The lower lift link of a mounted planting unit consists of two 10 mm steel side bars, whose inner faces stand 120 mm apart. Cross ties, 70 and 230 mm from the front pivot, are welded between them to make a stiff frame. Each bar has an 8 mm hole on each tie's axis. At the first place the bars are 54 mm deep. A hydraulic ram works between the bars, and its rod's surface comes within 32 mm of the rear tie's axis. When the unit slides sideways on a slope with 1 kN, each tie's ends see about 100 N m of bending. Mud and water reach everything. The yearly need is 400.

The tie has to resist bending at both welds and also twist, so a round tube suits it better than a flat bar. It is 42 mm outside with a 3 mm wall, in S355. Its section modulus is about 3,350 mm3, so 100 N m gives 30 MPa.

The bars limit the diameter. On a 54 mm depth, 42 mm leaves 6 mm above and below for a fillet weld all round. The ram's rod then passes 32 - 21 = 11 mm away.

Sawn square to 120 mm, the tube sets the distance between the bars by itself, and both faces close on it. It needs no machining or holes: hot air leaves through the bars' 8 mm holes while the last weld is closed. After painting, a dab of sealer shuts these against mud and water.

The part in CadQuery (millimetres):

```python
"""Lower link tie."""

import cadquery as cq

LOWER_LINK_Y = 60

result = cq.Workplane("XY").circle(42 / 2).circle(36 / 2).extrude(2 * LOWER_LINK_Y)
```
